- Connects two battery cells in series in a drone's pack, and gives the protection board a tap between them.
- The cells are 18.4 mm across, one above the other, with axes 19.7 mm apart. Their ends are level: one flat steel base, one steel button 6.6 mm across. Round the button a fish-paper ring, 17.6 mm outside, 9 mm inside and 0.25 mm thick, is glued to the cell: it keeps the link off the can's rim, which is that cell's minus pole.
- Datum: the point midway between the axes, on the cell ends.
- The board is 1.2 mm thick, and its near face is 10.4 mm in front of the datum. A plated slot 2.8 by 0.6 mm lies level with the datum.
- Room: 0.3 mm between the cell ends and a plastic wall.
- Current: 7 A in flight, 22 A for seconds. The tap carries next to nothing.
- Laser welding to the cells, soldering to the board.
- 60,000 a year.

With 0.3 mm of room, the link has to be flat strip, and 0.2 mm leaves a little for the welds. Nickel alone has about four times the resistance of copper, so it is copper, bought clad with nickel, which welds well to the steel cells.

An 8 mm width gives 1.6 mm². Over the 19.7 mm between the cells that is about 0.2 milliohm: 0.01 W at 7 A and 0.1 W at 22 A. It is 27.7 mm long, so 4 mm lies beyond each cell's axis and covers the button.

The tap is part of the same strip: a tag 2.2 mm wide in the middle of one long side. It goes through the board's slot and stands out 1 mm for the solder. No wire or separate joint is needed.

One press stroke blanks the whole outline, with no bends. Corners are rounded to 0.5 mm.

CAD program (build123d, mm):

```python
"""Cell link. Joins the right pair of cells; its tag is their balance tap, in the battery board.

z points toward the cells: z = 0 is the link's outer face, and the cell ends, with the datum, are at z = 0.2.
"""

from build123d import *

ROW = 9.85
STRIP_T = 0.2
STRIP_W = 8
STRIP_R = 0.5
TAG_W, TAG_OUT = 2.2, 1  # solder tags, and how far they stand through their boards
SLEEVE = 10.4
BMS_T = 1.2
GAUGE_T = 0.8


def strip_outline(kind):
    """The cell strips are flat; x is up and y to the rear."""
    w, t, long = STRIP_W / 2, TAG_W / 2, ROW + STRIP_W / 2
    front, top = -SLEEVE - BMS_T - TAG_OUT, ROW + SLEEVE + GAUGE_T + TAG_OUT
    return {"tab": [(-w, front), (w, front), (w, w), (-w, w)],
            "link": [(-long, -w), (-t, -w), (-t, front), (t, front), (t, -w), (long, -w), (long, w), (-long, w)],
            "bridge": [(-long, -w), (top, -w), (top, TAG_W - w), (long, TAG_W - w), (long, w), (-long, w)]}[kind]


kind = "link"

with BuildPart() as p:
    with BuildSketch() as s:
        Polygon(*strip_outline(kind), align=None)
        fillet(s.vertices(), STRIP_R)
    extrude(amount=STRIP_T)

result = p.part
```
